This is the fixed rear part of a 30 t cart's load deck, around a removable hatch over the drives. It must be flush and take loads set down by crane.

Take x from the cart's centre line and y rearward from the middle of the front cross wall, which is 9.5 thick.

- Skirts: inner faces at x = ±1,490.5. End panel: inner face at y = 1,420.5.
- The corners are cut straight from (±1,490.5, 1,276) to (±1,346, 1,420.5).
- Hatch: 1,796 wide and 1,006 long, centred on x = 0, from y = 2 to 1,008, 19 thick. It shares its supporting walls with the panel. Other hatches lie in front of the panel: they end at y = -2, on the front half of the front wall.
- Further cross walls, 19 thick, are centred at y = 450 and 1,010, with ribs between them at x = ±1,006 and ±1,260. Side girders 101.6 wide run under both side edges, and an end beam of the same width under the rear edge.
- Load: 74 kN on a block 400 square, anywhere.
- Ten a year.

The widest unsupported field lies between the first two walls, 436 clear. A 400 block there bends the plate with 74 x (2 x 436 - 400) / 8 = 4.4 kN m. Over a strip as wide as the block, 19.05 plate sees about 180 MPa. S355 carries that, and the top comes level with the hatch.

The panel is one U-shaped piece, cut from a single plate, rather than three strips. That avoids welded seams in the load surface beside the hatch.

The opening is 1,800 wide, which gives the hatch 2 of play at each side. Its rear edge runs along the middle of the wall at y = 1,010, so panel and hatch each get 9.5 of seat, less the gap. The inner corners have a radius of 3. There are no holes: the panel is welded down.

The part in build123d (millimetres):

```python
"""Rear deck panel. y runs rearward from the cart's middle, so the middle of the front cross wall, the brief's y = 0, is at y = 570 here; z = 0 is the panel's underside."""

import math
from build123d import *

SKIN = 9.53
PLATE = 19.05
WIDTH = 3000
LENGTH = 4000
CORNER = 150
AXLE_Y, BAY_Y = 1300, 570
INNER_X = WIDTH / 2 - SKIN
INNER_Y = LENGTH / 2 - SKIN
WELD_VEE = SKIN * math.tan(math.radians(22.5))  # the skin's plates meet at their inner edges
SIDE_END, FRONT_END = LENGTH / 2 - CORNER - WELD_VEE, WIDTH / 2 - CORNER - WELD_VEE
WEB_STEP = 280
DRIVE_HATCH_X, DRIVE_HATCH_END = 900, AXLE_Y + WEB_STEP  # opens over brakes, motors, foot bolts, jack screws and chains


def outline(points):
    """A polygon whose corners may carry a radius as a third number."""
    with BuildSketch() as sketch:
        corners = [p[:2] for p in points]
        area = sum(a[0] * b[1] - a[1] * b[0] for a, b in zip(corners, corners[1:] + corners[:1]))
        Polygon(*(corners if area > 0 else corners[::-1]), align=None)
        for x, y, *radius in points:
            if radius:
                fillet(sketch.vertices().sort_by_distance((x, y, 0))[0], radius[0])
    return sketch.sketch


def mirrored(half):
    return half + [(-x, *rest) for x, *rest in reversed(half)]


with BuildPart() as panel:
    with BuildSketch():
        add(outline(mirrored([(DRIVE_HATCH_X, DRIVE_HATCH_END, 3), (DRIVE_HATCH_X, BAY_Y), (INNER_X, BAY_Y), (INNER_X, SIDE_END), (FRONT_END, INNER_Y)])))
    extrude(amount=PLATE)

result = panel.part
```
